Design the side cover for the low chassis of an indoor robot. Two identical halves enclose it, so we need 240 a year. Datum: chassis centre at floor level.

- A cover plate, 550 × 580 mm with R50 corners, has its underside at z = 280. Each half is joined to its half of that plate, flush all round. The robot's cabinet stands above, so each half comes off with its plate outward, along x.
- The base plate's top is at z = 80. The cover must not rub on it.
- The halves meet at x = 0, on both sides (y = ±290), and must not bind on a welded frame.
- A tie plate crosses each seam. It needs an M4 thread in each half, 15 mm from x = 0 and at z = 169.
- Inside, frame bars reach x = 268 and wheels reach y = 255.

Expect knocks from shoes and trolleys. People handle the lower edge when they take the cover off.

One U-shaped strip of 2 mm DC01 makes each half: an end wall, two R50 corners and two side walls. Rolling the corners from one laser-cut blank leaves no vertical welds to grind. The sheet clears the frame by 5 mm and the wheels by 33 mm.

The strip stops 0.5 mm short of x = 0, so the halves meet with a 1 mm gap that takes up the frame's welding errors. It starts at z = 80.5, half a millimetre above the base plate, and ends at 280, where it is welded to the cover plate.

Two millimetres is too thin for a useful M4 thread, so each seam end has a Ø5.4 hole for a clinch nut. The lower edge is broken by 0.3 mm for the hands that hold it. The upright edges at the seams are broken by 0.3 mm too: fingers meet them as the halves are drawn apart, and could be cut if the laser's edge were left sharp.

CAD program (CadQuery, mm):

```python
"""Skirt."""

import cadquery as cq

EDGE_BREAK = 0.3  # on the cut edges that a hand meets, where the piece is too large to tumble
CLINCH_SHANK = 5.4  # of an M4 clinch nut
LENGTH, WIDTH, CORNER = 550, 580, 50  # plan of chassis and cabinet
SKIN = 2
BASE_Z, BASE_T = 60, 20
BASE_TOP = BASE_Z + BASE_T
COVER_TOP, COVER_T = 283, 3
HATCH_Z = 169
HATCH_SCREW_X = 15
COVER_SEAM = 0.5  # round the sheet covers, so that none binds on a welded frame


def plan(inset=0):
    """The rounded outline of chassis and cabinet."""
    return cq.Sketch().rect(LENGTH - 2 * inset, WIDTH - 2 * inset).vertices().fillet(CORNER - inset)


COVER_Z, SKIRT_Z = COVER_TOP - COVER_T, BASE_TOP + COVER_SEAM


def skirt_holes():
    return (
        cq.Workplane("XZ", origin=(HATCH_SCREW_X, 0, HATCH_Z))
        .circle(CLINCH_SHANK / 2)
        .extrude(WIDTH / 2 + SKIN, both=True)
    )


base = cq.Workplane("XY", origin=(0, 0, SKIRT_Z))
half = cq.Workplane("XY", origin=(COVER_SEAM, 0, 0)).box(LENGTH, 2 * WIDTH, COVER_TOP, centered=(False, True, False))

skirt = (
    base.placeSketch(plan())
    .extrude(COVER_Z - SKIRT_Z)
    .cut(base.placeSketch(plan(SKIN)).extrude(COVER_Z - SKIRT_Z))
    .intersect(half)
    .edges("<Z or (|Z and <X)")  # fingers meet the seams as the halves are drawn apart
    .chamfer(EDGE_BREAK)
    .cut(skirt_holes())
)

result = skirt
```
